An air cylinder swings the door of a wafer load port. Its rear eye sits in the middle of a cross pin between two hangers, and must stay there. One spacer is needed on each side of the eye. Distances are from the middle of the pin.
- Pin: 10 mm in diameter. It is bent most between the hangers, so no clip grooves may be cut there.
- Eye: faces at ±9 mm, with a polymer bush 10 x 12 mm pressed in flush.
- Hangers: inner faces at ±49 mm.
- The spacers are held in place while the pin is pushed through.
- The eye rocks about 1° at each stroke. Side force is slight.
- Room: the cylinder's body, 45 mm wide, begins 12 mm in front of the pin's axis. Another cylinder's eye lies 11 mm below the axis.
- Clean surroundings, no grease, 15 to 30 °C.
- 800 a year.

A plain tube on the pin holds the eye sideways without a groove in the stretch of pin that is bent.

Between eye and hanger there are 49 − 9 = 40 mm. I make the tube 39.8 mm long, so it slips in by hand before the pin goes through, and the eye can still rock freely. With both tubes in place the eye can wander 0.2 mm either way from the middle.

The outside is 14 mm. That is 2 mm more than the bush, so the tube's end also bears on the metal of the eye and cannot push the bush out. At a radius of 7 mm it stays 5 mm off the cylinder's body and 4 mm off the other eye. The bore is 10.2 mm, loose on the pin.

Acetal slides dry against the eye, which suits a place without grease, and the side force asks for no metal. The tube is turned and drilled from rod, then parted to length.

The part in CadQuery (millimetres):

```python
"""Anchor spacer. Keeps the swing cylinder's eye in the middle of its pin.

z runs along the pin from the tube's end at the eye, which lies 9.1 from the pin's middle."""

import cadquery as cq

HUB_W = 78
SHIM_T = 1
CHEEK_T = 8
CHEEK_X = HUB_W / 2 + SHIM_T
LEVER_X = CHEEK_X + CHEEK_T + SHIM_T
SWING_EYE_W = 18
ANCHOR_SPACER_D, ANCHOR_SPACER_BORE, SIDE_PLAY = 14, 10.2, 0.1

bore = ANCHOR_SPACER_BORE
outside = ANCHOR_SPACER_D
height = LEVER_X - SWING_EYE_W / 2 - 2 * SIDE_PLAY

result = cq.Workplane("XY").circle(outside / 2).circle(bore / 2).extrude(height)
```
